The face of a humanoid robot's helmet needs a dark window that a stereo camera can see through, 20 a year, for dry indoor use. Distances ahead are from the robot's vertical centre line, which runs 12 mm behind the neck's, heights from the opening's lower edge. The window continues the helmet's skin, which runs from 119 mm ahead near the bottom to 124 mm above mid-height and back to about 113 mm at the top, and wraps round to the sides. Up to a height of 132 mm the helmet's cheeks and chin stand 1.5 mm proud of this skin, as a rim round the window; the brow above lies in it. Seen from the side, the opening's rear edge lies about 92 mm ahead up to a height of 100 mm, steps back to 84 mm at 134, and then runs forward and up to meet the front at about 145. A lip 3 mm wide lies behind the whole edge, 2.6 mm under the skin. The camera's face is 84 mm ahead at a height of 93 mm, tilted 25° down.

It has to be clear, curved in two directions and flush with the brow. Forming it from sheet would need a polished tool and a trimming fixture, too much for 20 pieces. I print it in clear resin, tint it and polish both faces, since print lines would blur the camera's picture.

The wall is 2.5 mm, and up to 2.8 mm where the front rounds into the sides, taken from the same skin as the helmet. That brings the outside flush with the brow and 1.5 mm behind the rim of cheeks and chin, leaves 0.1 mm for glue on the lip, and keeps the two faces nearly parallel, so the view is bent little.

The outline is cut straight across the head and stands 0.5 mm inside the opening all round. Its edges therefore stand square to the sides of the head, and the visor goes in from the front. The helmet is a painted nylon print, and over 145 mm such a print can be 0.4 mm out, the visor's own print 0.3 mm, and the paint takes 0.1 mm at each edge: 0.9 mm in all. With gaps of 0.1 mm, which take up only 0.2 mm at both edges, not every visor would go in; gaps of 0.5 mm take up 1 mm, so no edge needs sanding, and 2.5 mm of the visor still lies on the lip. Tape holds it in the middle of the opening until the glue has set. It has no holes or lugs: the glued lip holds it, and nothing stands in the camera's view.

The part in CadQuery (millimetres):

```python
"""Visor, drawn where it stands in the robot: z is the height above the ground, with the opening's lower edge at 1602; y = 0 is the robot's vertical centre line, and ahead is -y."""

import math
import cadquery as cq

HEIGHT = 1800
WALL = 2.5


def outline(corners):
    """A polygon of corners (y, z, radius), each rounded to its radius."""
    sketch = cq.Workplane("YZ").moveTo(*corners[0][:2])
    for before, (y, z, r), after in zip(corners, corners[1:], [*corners[2:], corners[0]]):
        if not r:
            sketch = sketch.lineTo(y, z)
            continue
        here = cq.Vector(y, z)
        back, on = ((cq.Vector(*c[:2]) - here).normalized() for c in (before, after))
        run = r / math.tan(back.getAngle(on) / 2)
        start, end = here + back * run, here + on * run
        sketch = sketch.lineTo(start.x, start.y).tangentArcPoint((end.x, end.y), relative=False)
    return sketch.close()


def section(z, half, y0, y1, behind, ahead, mid):
    """The outline across Z at z. Fullness behind and ahead: 2 an ellipse, 3 full, 6 nearly square."""
    edges = []
    for high, power in ((y1 - mid, behind), (y0 - mid, ahead)):
        turns = [k * math.pi / 400 for k in range(401)]
        rise = [abs(math.sin(t)) ** (2 / power) if 0 < k < 400 else 0 for k, t in enumerate(turns)]
        fine = [cq.Vector(half * math.copysign(abs(math.cos(t)) ** (2 / power), math.cos(t)), mid + high * r, z) for t, r in zip(turns, rise)]
        run = [0]
        for a, b in zip(fine, fine[1:]):
            run.append(run[-1] + (b - a).Length)
        points = [fine[0]]
        for k in range(1, 12):
            s = run[-1] * k / 12
            i = sum(r <= s for r in run) - 1
            points.append(fine[i] + (fine[i + 1] - fine[i]) * ((s - run[i]) / (run[i + 1] - run[i])))
        points.append(fine[-1])
        ways = [cq.Vector(0, way * high, 0).normalized() * (run[-1] / 12) for way in (1, -1)]
        edges.append(cq.Edge.makeSpline(points, tangents=ways, parameters=list(range(13)), scale=False))
    return cq.Wire.assembleEdges(edges)


def closing(row, depth):
    """Rows that close the top over depth, as a dome."""
    z, half, y0, y1, behind, ahead, mid = row
    out = []
    for f in (0.12, 0.2, 0.3, 0.4, 0.5, 0.6, 0.7, 0.8, 0.87, 0.93, 0.97, 0.99, 1):
        out.append((z - depth * (1 - math.sqrt(1 - f * f)), half * f, mid + (y0 - mid) * f, mid + (y1 - mid) * f, behind, ahead, mid))
    return out


def even(rows, count):
    """Rows at even steps, on curves that pass through the given ones and never overshoot them."""
    steps = [math.hypot(b[0] - a[0], max(abs(v - u) for u, v in zip(a[1:4], b[1:4]))) for a, b in zip(rows, rows[1:])]
    rates = [[(v - u) / h for u, v in zip(a, b)] for a, b, h in zip(rows, rows[1:], steps)]
    slopes = [rates[0], *([2 * p * q / (p + q) if p * q > 0 else 0 for p, q in zip(a, b)] for a, b in zip(rates, rates[1:])), rates[-1]]
    out = []
    for i in range(count):
        s, k = i * sum(steps) / (count - 1), 0
        while k < len(steps) - 1 and s > steps[k]:
            s, k = s - steps[k], k + 1
        t, h = s / steps[k], steps[k]
        out.append([(1 + 2 * t) * (1 - t) ** 2 * a + t * (1 - t) ** 2 * h * p + t * t * (3 - 2 * t) * b + t * t * (t - 1) * h * q for a, b, p, q in zip(rows[k], rows[k + 1], slopes[k], slopes[k + 1])])
    return out


def body(rows, top, wall=0.0, count=16):
    """A smooth solid through rows, closed by a dome of depth top; with a wall, the room inside it, which runs past the open lower end."""
    if wall:
        slope = lambda k, i: (rows[min(k + 1, len(rows) - 1)][i] - rows[max(k - 1, 0)][i]) / (rows[min(k + 1, len(rows) - 1)][0] - rows[max(k - 1, 0)][0])
        rows = [(r[0], *(r[i] + wall * math.hypot(1, slope(k, i)) * (1 if i == 2 else -1) for i in range(1, 4)), *r[4:]) for k, r in enumerate(rows)]
    first, *between, last = rows
    first = (first[0] - bool(wall), *first[1:])
    last = (last[0] - wall, *last[1:])
    rows = [first, *between, *reversed(closing(last, top - wall))]
    return cq.Workplane(obj=cq.Solid.makeLoft([section(*r) for r in even(rows, count)]))


# rows are (z, half width, y0, y1, fullness behind, in front, y of the widest line)
HEAD = ((1592, 44, -112, 18, 2.6, 2.8, -38), (1612, 58, -119, 38, 2.6, 2.8, -34), (1645, 70, -122, 56, 2.6, 2.9, -26), (1680, 77, -124, 66, 2.6, 3, -17), (HEIGHT, 81, -124, 70, 2.6, 3, -10))
HEAD_TOP = 92
VISOR = [(-140, 1602, 0), (-92, 1602, 16), (-91, 1665, 200), (-95, 1704, 60), (-84, 1736, 6), (-112, 1746, 60), (-140, 1764, 0)]  # seen from the side, so that its edge stands square to the cheeks
EDGE_GAP = 0.5  # all round, for what the two prints vary and the helmet's paint


result = (
    outline(VISOR)
    .offset2D(-EDGE_GAP)
    .extrude(90, both=True)
    .intersect(body(HEAD, HEAD_TOP, count=20))
    .cut(body(HEAD, HEAD_TOP, WALL, count=20))
)
```
